- First driving gear of a small servo, on the motor shaft. Datum: the shoulder where the shaft's flat begins.
- Shaft: 1.2 mm, flat 0.15 deep, 2 mm long from the datum to the shaft's end.
- Drives a wheel of 51 teeth, module 0.3, pressure angle 25 degrees, profile shift -0.51, at 8.8 mm centres. The wheel lies 0.4 to 1.4 mm above the datum.
- It goes in with the motor through a 4 mm bore.
- 26 mN m in stall, 41,000 rpm unloaded; reversing, greased.
- Ratio needed: 6.375.
- Yearly need: 1,500.

The ratio of 6.375 on 51 teeth makes this an 8-tooth gear. So few teeth would be undercut, so I shift the profile outward by 0.35 module. The outside diameter becomes 3.15 mm, which passes the 4 mm bore, and the root 1.86 mm.

The bore is 1.22 mm, with a flat. That leaves 0.32 mm under the tooth roots, too thin to press on, so the pinion is bonded and the flat carries the torque. In stall the teeth see only 26.4 / 1.19 = 22 N.

At 41,000 rpm wear matters more than strength. The pinion is turned, broached and hobbed in 16MnCr5, then case-hardened. It is 2 mm long, the full length of the flat, and overlaps the wheel at both sides.

The model, in CadQuery:

```python
"""Motor pinion."""

import math
import cadquery as cq

GLUE_PLAY = 0.02
FAST_CENTRES = 8.8
ROOM_D = 17
PRESSURE_ANGLE, PINION_SHIFT, MOTOR_PINION_SHIFT, TOPPING = 25, 0.5, 0.35, 0.1  # shifts and the pinions' topping in modules
FAST_BACKLASH = 0.02
TIP_GAP = 0.15


class Gear:
    def __init__(self, module, teeth, shift, outside, backlash):
        self.module = module
        self.teeth = teeth
        self.shift = shift
        self.outside = outside
        self.backlash = backlash


def involute(angle):
    return math.tan(angle) - angle


def gear_pair(module, pinion_teeth, wheel_teeth, centres, backlash, shift=PINION_SHIFT, growth=0):
    """Pinion and wheel; the wheel's profile shift makes up the centre distance."""
    alpha, both = math.radians(PRESSURE_ANGLE), pinion_teeth + wheel_teeth
    working = math.acos(module * both / 2 * math.cos(alpha) / centres)
    wheel_shift = round(both * (involute(working) - involute(alpha)) / (2 * math.tan(alpha)) - shift, 2)
    pinion_outside = module * (pinion_teeth + 2 + 2 * (shift - TOPPING))
    wheel_outside = min(module * (wheel_teeth + 2 + 2 * wheel_shift), ROOM_D - 2 * TIP_GAP)
    return (Gear(module, pinion_teeth, shift, round(pinion_outside, 2), backlash),
            Gear(module, wheel_teeth, wheel_shift, round(wheel_outside, 2), backlash + growth))


MOTOR_PINION, FIRST_WHEEL = gear_pair(0.3, 8, 51, FAST_CENTRES, FAST_BACKLASH, MOTOR_PINION_SHIFT)
MOTOR_PINION_L = 2
GEAR_CHAMFER = 0.1
MOTOR_SHAFT_D = 1.2
MOTOR_SHAFT_FLAT = 0.15
BEYOND = 0.02  # how far the outline of teeth stands beyond their turned blank


def root_d(gear):
    return gear.module * (gear.teeth - 2.5 + 2 * gear.shift)


def gear_outline(gear, outside=None, grow=0):
    """Involute teeth, one of them on +x. grow adds to the diameters and to each tooth's thickness."""
    alpha = math.radians(PRESSURE_ANGLE)
    base = gear.module * gear.teeth / 2 * math.cos(alpha)
    root, tip = (root_d(gear) + grow) / 2, ((outside or gear.outside) + grow) / 2
    thickness = gear.module * (math.pi / 2 + 2 * gear.shift * math.tan(alpha)) - gear.backlash + grow

    def half_angle(r):
        return thickness / (gear.module * gear.teeth) + involute(alpha) - involute(math.acos(min(base / r, 1)))

    def polar(r, angle):
        return r * math.cos(angle), r * math.sin(angle)

    foot = max(root, base)  # under the base circle the flank runs straight to the root
    flank, pitch = [foot + (tip - foot) * (k / 5) ** 1.5 for k in range(6)], 2 * math.pi / gear.teeth
    outline = cq.Workplane("XY").moveTo(*polar(root, -half_angle(root)))
    for middle in (k * pitch for k in range(gear.teeth)):
        rise = [polar(r, middle - half_angle(r)) for r in flank]
        fall = [polar(r, middle + half_angle(r)) for r in reversed(flank)]
        after, onward = (polar(root, middle + a) for a in (half_angle(root), pitch - half_angle(root)))
        if foot > root:
            outline = outline.lineTo(*rise[0])
        outline = (
            outline.spline(rise[1:], includeCurrent=True)
            .threePointArc(polar(tip, middle), fall[0])
            .spline(fall[1:], includeCurrent=True)
        )
        if foot > root:
            outline = outline.lineTo(*after)
        outline = outline.threePointArc(polar(root, middle + pitch / 2), onward)
    return outline.close()


def motor_shaft_outline(grow=0):
    """The end of the motor's shaft, with its flat."""
    radius = (MOTOR_SHAFT_D + grow) / 2
    flat = radius - MOTOR_SHAFT_FLAT
    half = math.sqrt(radius**2 - flat**2)
    return cq.Workplane("XY").moveTo(flat, half).threePointArc((-radius, 0), (flat, -half)).close()


result = (
    cq.Workplane("XY")
    .circle(MOTOR_PINION.outside / 2)
    .extrude(MOTOR_PINION_L)
    .edges("%CIRCLE")
    .chamfer(GEAR_CHAMFER)
    .intersect(gear_outline(MOTOR_PINION, MOTOR_PINION.outside + BEYOND).extrude(MOTOR_PINION_L))
    .cut(motor_shaft_outline(GLUE_PLAY).extrude(MOTOR_PINION_L))
)
```
